- Hinge pin for one leg of a cart's folding push handle.
- It passes through two 4 mm bracket plates, 34 mm over their outer faces, with the 25 mm handle tube between them. All holes are 8 mm, reamed.
- It goes in from the outside of the cart.
- The loop of a light tension spring, 1.2 mm wire, also hangs on it. The loop's middle is 8 mm beyond the inner plate's far face and must stay there.
- Load: 3.4 kN across the pin when someone shoves the handle hard. The leg turns 94° when folded.
- Removable for repair; used in yards.
- 3,000 a year.

One turned pin does two jobs here: it is the handle's hinge and the spring's anchor.

Its shank is 7.9 mm in diameter. The tube's walls load it close to the bracket plates, on a lever of about 3.5 mm, so 1,700 x 3.5 / 48.4 = 123 MPa. Quenched and tempered 42CrMo4 leaves ample margin and wears well. The pin is zinc plated and fitted with grease.

From the outside come a 12 x 3 mm head, 34.5 mm of shank for the 34 mm bracket, and a 6 mm groove, 0.75 mm wide, for a retaining ring. The pin then runs on to a second 6 mm groove, 2 mm wide, centred where the spring's loop has to hang. The loop drops into it and cannot creep along the pin. A 3 mm tail closes that groove. The spring's pull is too small to matter for strength.

The part in FreeCAD (millimetres):

```python
"""Pivot pin."""

import FreeCAD as App
import Part
from FreeCAD import Vector

FLOAT = 0.5
PLAY = 0.1  # off a pin's diameter
EDGE = 0.5
HOOP_Y = 210
CHEEK_T = 4
FOOT = (26, 10)
PIVOT_D = 8
STOP_D = 10
CHEEK_IN, CHEEK_OUT = HOOP_Y - FOOT[0] / 2 - CHEEK_T, HOOP_Y + FOOT[0] / 2 + CHEEK_T
HEAD, TAIL = 3, 3
STOP_PIN = (STOP_D, CHEEK_OUT - CHEEK_IN + FLOAT)
PIVOT_PIN = [(12, HEAD), (PIVOT_D - PLAY, STOP_PIN[1]), (6, 0.75), (PIVOT_D - PLAY, 5.75), (6, 2), (PIVOT_D - PLAY, TAIL)]  # the second groove takes a latch spring's loop

head_d, head_length = PIVOT_PIN[0]
piece = Part.makeCylinder(head_d / 2, head_length)
z = head_length
for d, length in PIVOT_PIN[1:]:
    piece = piece.fuse(Part.makeCylinder(d / 2, length, Vector(0, 0, z)))
    z += length

ends = [e for e in piece.Edges
        if any(all(abs(v.Z - end) < 1e-6 for v in e.Vertexes) for end in (0, z))]
result = piece.makeChamfer(EDGE, ends)
Part.show(result)
```
